- Spring for pins 1, 4 and 8 of an RJ45 jack; links the plug's blade to the circuit board.
- Datum: jack's face and board's top, in the pin's own plane; y rearward, z up.
- Plug enters from the front above z 4.4 and stops at y 8.7. Blades lie at 1.02 mm pitch.
- Current must run forward from the blade before it turns down to the board.
- Board: 1.6 mm thick, 0.9 mm hole at y 7.2.
- Housing: floor at z 0.8, front wall at y 1.3; a 0.77 mm wide groove just behind that wall; a 0.6 mm wide slot at y 11 to 12, z 5.2 to 7.6; a 0.44 mm notch that must grip the tail until it is soldered. Open to the rear for fitting.
- At least 1 N on the smallest plug, no lasting set from the largest; 0.75 A; many matings, indoors.
- 1,440,000 a year.

A straight spring from the hole at y 7.2 would be short and stiff. This one doubles back: a leg runs forward close to the floor, turns round a nose at y 1.6 and rises rearward at 19.5 degrees to a tip at y 12.5. Leg and arm both bend, and the current takes the forward way that is asked for. The slope also lets the plug's blades ride up gently.

Phosphor bronze CuSn8 of spring temper, 0.45 mm thick and 0.5 mm wide, comes from a progressive die and is gold plated. At 0.75 A it carries 3.3 A/mm². I estimate 1.05 N on the smallest plug and 590 MPa on the largest, both to be tested. The strip must be ordered with a yield of at least 650 MPa: ordinary hard temper yields at about 520 MPa and would take a set.

The nose widens to 0.7 mm, which leaves 0.035 mm a side in its groove. The tip has 0.05 mm a side in its slot and passes 0.5 mm beyond it. Inside bend radii are 0.9 mm, two thicknesses.

The model, in FreeCAD:

```python
"""Short contact."""

import FreeCAD as App
import Part
from FreeCAD import Vector
from math import cos, radians, sin, tan

TAIL_L = 3
CONTACT_W = 0.5
CONTACT_T = 0.45
CONTACT_R = 0.9
CONTACT_RISE = 19.5
NOSE_W, LEG_Z, NOSE_Y, NOSE_Z, ARM_Y, TIP_Y = 0.7, 1.15, 1.6, 3.55, 3.5, 12.5
SHORT_TAIL = 7.2


def arm_z(y):
    """Height of the middle of a jack contact's rising arm."""
    return NOSE_Z + (y - NOSE_Y) * tan(radians(CONTACT_RISE))


def forward_line(tail_y):
    """Mid-line of a contact from its tail to its tip."""
    return [(tail_y, -TAIL_L), (tail_y, LEG_Z), (NOSE_Y, LEG_Z), (NOSE_Y, NOSE_Z), (TIP_Y, arm_z(TIP_Y))]


def bent(line, t, r, w):
    """Strip w wide of a sheet t thick along its mid-line, with inside radius r at the bends."""
    points = [Vector(-w / 2, y, z) for y, z in line]
    runs = [(b - a).normalize() for a, b in zip(points, points[1:])]

    def side(offset):
        """Straights and bends on one side of the sheet."""
        shifts = [Vector(1, 0, 0).cross(d) * offset for d in runs]
        path = []
        start = points[0] + shifts[0]
        for i in range(1, len(runs)):
            half = runs[i - 1].getAngle(runs[i]) / 2
            reach = (r + t / 2) * tan(half)
            bend_start = points[i] - runs[i - 1] * reach + shifts[i - 1]
            bend_end = points[i] + runs[i] * reach + shifts[i]
            inward = (runs[i] - runs[i - 1]).normalize()
            centre = points[i] + inward * ((r + t / 2) / cos(half))
            middle = centre - inward * (bend_start - centre).Length
            path.append(Part.LineSegment(start, bend_start))
            path.append(Part.Arc(bend_start, middle, bend_end))
            start = bend_end
        path.append(Part.LineSegment(start, points[-1] + shifts[-1]))
        return path

    left, right = side(t / 2), side(-t / 2)
    tip = Part.LineSegment(left[-1].EndPoint, right[-1].EndPoint)
    tail = Part.LineSegment(right[0].StartPoint, left[0].StartPoint)
    outline = left + [tip] + right[::-1] + [tail]
    section = Part.Face(Part.Wire([curve.toShape() for curve in outline]))
    return section.extrude(Vector(w, 0, 0))


def make_contact(line):
    """A hairpin spring, wider round its nose."""
    # the wide part ends square to the leg and square to the arm
    dy, dz = CONTACT_T * sin(radians(CONTACT_RISE)), CONTACT_T * cos(radians(CONTACT_RISE))
    low, high, far = -TAIL_L - 1, arm_z(TIP_Y) + 1, TIP_Y + 1
    corners = [
        (ARM_Y, low),
        (ARM_Y, (LEG_Z + NOSE_Z) / 2),
        (ARM_Y + dy, arm_z(ARM_Y) - dz),
        (ARM_Y - dy, arm_z(ARM_Y) + dz),
        (ARM_Y - dy, high),
        (far, high),
        (far, low),
        (ARM_Y, low),
    ]
    outline = Part.makePolygon([Vector(CONTACT_W / 2, y, z) for y, z in corners])
    waste = Part.Face(outline).extrude(Vector(NOSE_W, 0, 0))
    contact = bent(line, CONTACT_T, CONTACT_R, NOSE_W)
    return contact.cut(waste).cut(waste.mirror(Vector(0, 0, 0), Vector(1, 0, 0)))


result = make_contact(forward_line(SHORT_TAIL))
Part.show(result)
```
